A walking robot's foot pitches and rolls about two axes that cross at one point. This part joins shin and foot there. Take the crossing as datum, with x across, y backward and z up.

- The shin's fork has inner faces at x = ±15 mm, the foot's bracket at y = ±15 mm. Each holds needle bearings for 10 mm journals, from 15 to 25 mm out.
- The journals are four bought hardened pins, 10 mm in diameter and 20 mm long. They enter from outside, through the bearing seats, once the part is in place.
- The shin leaves 36 mm of room above the datum, the foot 22 mm below it.
- Travel is 45° up and 50° down in pitch, and 20° each way in roll.
- In a hard landing on the heel, 4.7 kN passes through each pair of pins.
- It works indoors, with every step a load cycle.
- 100 are needed a year.

Each pin carries 2.35 kN at the middle of its bearing, 5.1 mm outside the part. That pries at the hole: with some 9.4 mm of grip, the pressure at its mouth reaches about 190 MPa, at every hard step. I therefore use 42CrMo4, milled from a block and blackened.

The body is 29.8 mm across both ways, which leaves 0.1 mm at each fork face. Its end faces thus centre the joint, and no washers are needed. It is 18 mm high. Its corner sweeps a radius of 17.4 mm, inside the 22 mm below and the 36 mm above.

Two 9.97 mm bores cross at the centre, for the pins to be pressed in. Each runs right through, so opposite pins share one reamed line. Pushed in until they stand 25 mm out, the pins end 5 mm from the centre and leave each other free. The corners are cut at 45°, which leaves end faces 16 mm wide and 3 mm of wall beside each bore.

The model, in FreeCAD:

```python
"""Ankle cross."""

import FreeCAD as App
import Part
from FreeCAD import Vector

X, Y, Z = Vector(1, 0, 0), Vector(0, 1, 0), Vector(0, 0, 1)
LEAD_IN = 0.5
PRESS = 0.03  # on a pressed pin


def symmetric(*corners, z=0):
    """An outline from its right half."""
    points = [Vector(x, y, z) for x, y in corners]
    points += [Vector(-x, y, z) for x, y in reversed(corners)]
    return Part.Face(Part.makePolygon(points + points[:1]))


def bore(d, mouth, way, depth):
    """A reamed or bored seat with a lead-in."""
    lead_in = Part.makeCone(d / 2 + LEAD_IN, d / 2, LEAD_IN, mouth, way)
    seat = Part.makeCylinder(d / 2, depth - LEAD_IN, mouth + way * LEAD_IN, way)
    return lead_in.fuse(seat)


ANKLE_FORK = (15, 25)

arm = ANKLE_FORK[0] - 0.1
part = symmetric((8, -arm), (arm, -8), (arm, 8), (8, arm), z=-9).extrude(Z * 18)
for way in (X, Y):
    part = part.cut(bore(10 - PRESS, way * arm, way * -1, 2 * arm))

result = part.removeSplitter()
Part.show(result)
```
